The chain that lifts one end of a vehicle platform ends in a 1-1/8-12 stud, and this part joins that stud to a safety catch. The catch has two 8 mm steel plates, 38 mm apart, with 20 mm holes in line. That hole line is the datum. The chain can't bend sideways, so the stud must stay upright while the catch tips by up to 24 degrees about a parallel axis. A tie bar between the plates has its face 46 mm to one side, and spans from 31 mm below the datum to 19 mm above. The chain pulls with 41 kN. The stud must be adjustable in height. The plates are welded up round this part. 800 a year.

If the stud were fixed to the catch, the chain would hold the catch upright just when it has to tip. So the block swivels on two trunnions in the plates' holes. Each is 19.7 mm in diameter and carries 20.5 kN, which is 67 MPa in shear and 130 MPa on the 8 mm plate. A 0.5 mm fillet eases each root.

The block is S355, sawn from 60 x 70 mm flat bar and milled to 37 mm between the trunnions, 1 mm less than the gap. At 24 degrees its corners reach 41.6 mm out, clear of the tie bar at 46. The thread runs through all 70 mm, so the stud can be set up or down and still hold. It leaves 4.2 mm of wall behind each trunnion, the thinnest place. The block is blackened and goes in before the second plate is welded.

CAD program (FreeCAD, mm):

```python
"""Anchor block. Holds the lifting chain's stud. A leaf chain can't bend sideways, so it swivels on greased trunnions and lets the catch tip.
The origin is the middle of the underside; the line of the plates' holes runs along x at z = 35"""

import FreeCAD as App
import Part
from FreeCAD import Vector

UNF_1_1_8 = (28.58, 2.117)
CATCH_T = 8
CATCH_GAP = 38
BLOCK_T = CATCH_GAP - 1
BLOCK_W = 60
BLOCK_H = 70
TRUNNION_L = CATCH_GAP + 2 * CATCH_T
TRUNNION_D = 19.7
TRUNNION_ROOT = 0.5

trunnions = Part.makeCylinder(
    TRUNNION_D / 2, TRUNNION_L, Vector(-TRUNNION_L / 2, 0, BLOCK_H / 2), Vector(1, 0, 0)
)

block = Part.makeBox(BLOCK_T, BLOCK_W, BLOCK_H, Vector(-BLOCK_T / 2, -BLOCK_W / 2, 0))
block = block.fuse(trunnions).removeSplitter()
roots = [
    e
    for e in block.Edges
    if isinstance(e.Curve, Part.Circle) and abs(e.Curve.Center.x) < TRUNNION_L / 2 - 1
]
block = block.makeFillet(TRUNNION_ROOT, roots)
block = block.cut(Part.makeCylinder(UNF_1_1_8[0] / 2, BLOCK_H + 2, Vector(0, 0, -1)))

result = block
Part.show(result)
```
